A mixer's drum yoke swings in two of these blocks, one on top of each post.

Datum: the pivot axis, and the post's centreline.

- Post: box tube, 36 mm inside along the axis and 46 mm across it. It ends 29 mm below the axis. A weld seam up to 1 mm high runs down the inside of its outboard wall. A 9 mm hole crosses it, square to the axis, 47 mm below.
- Journal: 41.5 mm. A collar and a circlip on it stand 47.6 mm apart and hold the block between two 1 mm shims, 52 mm across.
- End faces: 20 mm inboard and 25 mm outboard.
- A plate is held on the outboard face by two M8 bolts, 42 mm to either side of the axis.
- Load: 1,200 N down, and 150 Nm about the axis from the plate.
- Wet, gritty, seldom greased; 4,000 a year.

Bearing, bolting face and post plug belong in one piece, and at 4,000 a year a sand casting gives that shape cheaply. Cast iron also runs tolerably against steel when dry.

- **Barrel:** 54 mm across, bored 42 mm, so the journal has 0.5 mm of play and the shims a full face. It is 45 mm long, leaving 0.6 mm of end play.
- **Flange:** a 110 × 56 mm oval, 10 mm thick, tapped M8 at both ears.
- **Stub:** milled to 35.4 × 45.4 mm and 45 mm long, 0.3 mm clear all round. A 1.2 mm groove passes the seam. The shoulder above it rests on the post's end, so the cross bolt in its 8.5 mm hole doesn't carry the weight.

At that hole, 150 Nm bends the stub with 150,000 / 9,240 = 16 MPa.

The mould parts on the pivot axis. The foot has 1° of draft, the back of the flange slightly more, and the bore is cut from the solid.

CAD program (FreeCAD, mm):

```python
"""Pivot block."""

import math

import FreeCAD as App
import Part
from FreeCAD import Vector

AXIS_Z = 945
POST_X = 425
POST_W = 40
POST_D = 50
POST_TOP = 916
TUBE_WALL = 2
BLOCK_BOLT_Z = 898
PIVOT_D = 42
BLOCK_R, FLANGE_X, EAR_Y = 27, 450, 42
STUB_L, STUB_W, STUB_D, STUB_GROOVE = 45, POST_W - 2 * TUBE_WALL - 0.6, POST_D - 2 * TUBE_WALL - 0.6, 1.2  # milled; the groove clears the tube's seam

X = Vector(1, 0, 0)
Y = Vector(0, 1, 0)
Z = Vector(0, 0, 1)


def rounded_rectangle(width, depth, radius, z):
    """Wire of a rectangle with rounded corners, centred on the Z axis."""
    x, y = width / 2 - radius, depth / 2 - radius
    corners = [(x, y, 0), (-x, y, 90), (-x, -y, 180), (x, -y, 270)]
    arcs = [Part.makeCircle(radius, Vector(cx, cy, z), Z, a, a + 90) for cx, cy, a in corners]
    edges = []
    for arc, following in zip(arcs, arcs[1:] + arcs[:1]):
        edges += [arc, Part.makeLine(arc.lastVertex().Point, following.firstVertex().Point)]
    return Part.Wire(edges)


def block_casting(stock=0):
    """Barrel, oval flange, and the foot from which the stub is milled; parted on the axis."""
    inner, outer, rest = -POST_W / 2 - stock, FLANGE_X - POST_X + stock, AXIS_Z - POST_TOP
    profile = [(15, 0), (15.7, -30), (40, -30), (40, 30), (15.7, 30), (15, 0)]
    draft = Part.Face(Part.makePolygon([Vector(x, -60, z) for x, z in profile])).extrude(Y * 120)
    back = FLANGE_X - POST_X - 10
    oval = Part.Ellipse(Vector(back, EAR_Y + 13, 0), Vector(back, 0, BLOCK_R + 1), Vector(back, 0, 0))
    flange = Part.Face(Part.Wire([oval.toShape()])).extrude(X * (10 + stock)).common(draft)
    barrel = Part.makeCylinder(BLOCK_R, outer - inner, Vector(inner, 0, 0), X)
    beyond = Part.makeBox(50, 200, 200, Vector(inner - 50, -100, -100))
    height = rest + STUB_L
    inset = height * math.tan(math.radians(1))
    top = rounded_rectangle(POST_W + 7, POST_D + 1, 3, 0)
    bottom = rounded_rectangle(POST_W + 7 - 2 * inset, POST_D + 1 - 2 * inset, 3 - inset, -height)
    foot = Part.makeLoft([top, bottom], True, True).translated(Vector(-3, 0, 0)).cut(beyond)
    return flange.fuse(barrel).fuse(foot).removeSplitter()


shoulder = POST_TOP - AXIS_Z
stub = Part.Face(rounded_rectangle(STUB_W, STUB_D, 4, shoulder)).extrude(Z * -STUB_L)
groove = Part.makeCylinder(8, STUB_L, Vector(STUB_W / 2 - STUB_GROOVE + 8, 0, shoulder - STUB_L))
milled = Part.makeBox(2 * POST_W, 2 * POST_D, STUB_L, Vector(-POST_W, -POST_D, shoulder - STUB_L))
milled = milled.cut(stub).fuse(groove)

pivot = Part.makeCylinder(PIVOT_D / 2, 200, Vector(-100, 0, 0), X)
ears = [Part.makeCylinder(4, 200, Vector(-100, y, 0), X) for y in (EAR_Y, -EAR_Y)]  # M8
bolt = Part.makeCylinder(4.25, 200, Vector(0, -100, BLOCK_BOLT_Z - AXIS_Z), Y)

result = block_casting().cut(milled).cut([pivot, *ears, bolt]).removeSplitter()
Part.show(result)
```
